- Closes the hole through which balls are put into a slewing bearing, and carries the raceway on across it.
- Inner ring (datum: its underside and the slewing axis): bore 265 mm, outside 337 mm, 43 mm high. The hole is radial, 22 mm wide, 26 mm above the underside.
- Raceway: 20 mm balls on a 340 mm circle, centred on the hole, touching arcs of 10.6 mm radius at 45°.
- A 12 mm pin, parallel to the slewing axis at a radius of 147.5 mm, crosses the hole.
- Balls elsewhere carry up to 25 kN; the ring is soft round the hole, so none may load the plug.
- Nothing may stand into the bore, yet the plug must come out for service.
- 600 a year; greased.

Since no ball may load it, the plug needs no hardening. It is turned from 42CrMo4 bar and left soft, which also lets the pin hole be drilled and reamed.

It is 21.95 mm thick, for a close slide in the 22 mm hole. Its outer end repeats the raceway with arcs of 10.75 mm instead of 10.6, so the surface lies 0.15 mm back and the balls pass without load. Its inner end follows the 265 mm bore, flush. Both ends are cut with the plug held in a fixture ring, because they are parts of ring surfaces and must match in angle.

A flush end gives nothing to grip. Behind a head 2 mm thick there is therefore a neck, 18 mm across and 3 mm wide. With the pin out, a bar in the pin's hole levers the plug inward until the neck shows, and a claw pulls behind the head.

The part in OpenSCAD (millimetres):

```openscad
// Filling plug. Its origin is on the slewing axis, 20 mm below the inner ring's underside. Its ends carry on the ring's bore and raceway. It lies in the raceway's soft spot.

$fn = 96;
RING_FN = 720;  // for the large radii about the slewing axis

SEAT_Z = 20;
REBATE_Z = 29;
BALL_Z = 46;
INNER_Z = 63;
BORE_R = 132.5;
INNER_R = 168.5;
EDGE = 1;
RACE_R = 170;
BALL_D = 20;
ARCH_R = 10.6;
RACE_PLAY = 0.02;
PLUG_D = 22;
PLUG_ANGLE = 180;
PIN_D = 12;
PLUG_RELIEF = 0.15;  // the balls pass the soft plug without load
// a bar in the pin's hole levers the head out, and a claw pulls behind it
PLUG_NECK_D = 18;
PLUG_NECK_W = 3;
PLUG_HEAD = 2;
PILOT_R = 162;
FIT = 0.05;
BASE_PCR = 147.5;
SECTOR = 12;  // the angle of the ring that holds the whole plug

function polar(r, angle) = [r * cos(angle), r * sin(angle)];

// A place on a bore of the rings; its z points to the slewing axis.
module radial(r, angle, z) {
    translate([r * cos(angle), r * sin(angle), z])
        rotate([90, 0, angle - 90])
            children();
}

// The sector of a ring, about the plug, that a section of [r, z] corners sweeps about z.
module turned(section) {
    rotate([0, 0, PLUG_ANGLE - SECTOR / 2])
        rotate_extrude(angle = SECTOR, $fn = RING_FN)
            polygon(section);
}

ARCH_OFFSET = (ARCH_R - BALL_D / 2 - RACE_PLAY) * sqrt(0.5);

// The room that the balls run in: four arcs, which touch a ball at 45 degrees.
module raceway(radius = ARCH_R) {
    steps = 24;
    start = asin(ARCH_OFFSET / radius);
    turned([
        for (angle = [0, 90, 180, 270], i = [0 : steps - 1])
            [RACE_R, BALL_Z]
            - polar(ARCH_OFFSET * sqrt(2), angle + 45)
            + polar(radius, angle + start + (90 - 2 * start) * i / steps)
    ]);
}

INNER_BORE = [
    [BORE_R + EDGE, INNER_Z],
    [BORE_R, INNER_Z - EDGE],
    [BORE_R, SEAT_Z + EDGE],
    [BORE_R + EDGE, SEAT_Z]
];
INNER_OUTSIDE = [
    [PILOT_R - EDGE / 2, SEAT_Z],
    [PILOT_R, SEAT_Z + EDGE / 2],
    [PILOT_R, REBATE_Z],
    [INNER_R - EDGE, REBATE_Z],
    [INNER_R, REBATE_Z + EDGE],
    [INNER_R, INNER_Z - EDGE],
    [INNER_R - EDGE, INNER_Z]
];
INNER_SECTION = concat(INNER_OUTSIDE, INNER_BORE);

module plug() {
    length = RACE_R - BORE_R + 1;
    difference() {
        intersection() {
            radial(BORE_R - 1, PLUG_ANGLE, BALL_Z)
                difference() {
                    translate([0, 0, -length])
                        cylinder(d = PLUG_D - FIT, h = length);
                    // neck
                    rotate_extrude()
                        translate([PLUG_NECK_D / 2, -1 - PLUG_HEAD - PLUG_NECK_W])
                            square([(PLUG_D - PLUG_NECK_D) / 2, PLUG_NECK_W]);
                }
            turned(INNER_SECTION);
        }
        raceway(ARCH_R + PLUG_RELIEF);
        // pin's hole
        translate([BASE_PCR * cos(PLUG_ANGLE), BASE_PCR * sin(PLUG_ANGLE), BALL_Z])
            cylinder(d = PIN_D, h = PLUG_D, center = true);
    }
}

plug();
```
